The folding mast of a tracked drill rig turns on a 60 mm steel hinge tube that runs crosswise behind its column. Design the piece that joins tube and column at each side. The column is a hollow section with a 5 mm wall, 100 mm deep from front to back, and its side faces are 120 mm apart. The tube's axis lies 55 mm behind the column's rear face. A fold cylinder pushing with 31 kN and 5 kN of mast weight can act together, shared by two of these parts, in changing directions. Rain and mud; 80 a year.

Each lug takes up to 18 kN. The plate itself is not the difficulty; the column's 5 mm wall is, so the load has to spread over a long weld.

The lug is 12 mm S355 plate, laid flat on the column's side. It laps 70 mm of the column's depth and is 180 mm high there. At the column's rear face the bending stress is 18,000 × 55 / 64,800 = 15 MPa.

From that tall root the outline tapers to 60 mm behind the tube, with radii of 20 and 30 mm so that no sharp corner starts a crack. The hole is 60.4 mm: the tube slides in with 0.2 mm all round and is welded. About 12 mm of plate remains behind it.

One laser-cut outline, symmetrical top to bottom, serves both sides of the mast. It is painted after welding.

The model, in build123d:

```python
"""Hinge lug. The origin lies on the tube's axis, in the plane of the column's side face; x points to the rear, y along the mast, and the column's rear face is at x = -55."""

from build123d import *

X, Y, Z = Vector(1, 0, 0), Vector(0, 1, 0), Vector(0, 0, 1)
CUT = Mode.SUBTRACT
HINGE_TUBE = (60, 10)


def outline(points, plane=Plane.XY):
    """A closed outline; a third number rounds that corner."""
    with BuildSketch(plane) as sketch:
        Polygon(*[p[:2] for p in points], align=None)
        for p in points:
            if len(p) > 2 and p[2]:
                fillet(sketch.vertices().sort_by_distance((p[0], p[1], 0))[0], p[2])
    return sketch.sketch


def plate(points, z0, z1, mode=Mode.ADD):
    """An outline in (x, y), extruded along z."""
    extrude(outline(points, Plane.XY.offset(z0)), z1 - z0, dir=Z, mode=mode)


def rounds(d, start, end, places=((0, 0),), axis="z", mode=Mode.ADD):
    """Circles at places in the two other coordinates, extruded along an axis."""
    plane, way = {"x": (Plane.YZ.offset(start), X), "y": (Plane.XZ.offset(-start), Y), "z": (Plane.XY.offset(start), Z)}[axis]
    with BuildSketch(plane) as sketch:
        with Locations(*[tuple(p[:2]) for p in places]):
            Circle(d / 2)
    extrude(sketch.sketch, end - start, dir=way, mode=mode)


def holes(d, start, end, places=((0, 0),), axis="z"):
    rounds(d, start, end, places, axis, CUT)


with BuildPart() as p:
    plate([(-125, -90, 8), (-55, -90, 20), (42, -30, 30), (42, 30, 30), (-55, 90, 20), (-125, 90, 8)], 0, 12)
    holes(HINGE_TUBE[0] + 0.4, 0, 12)

result = p.part
```
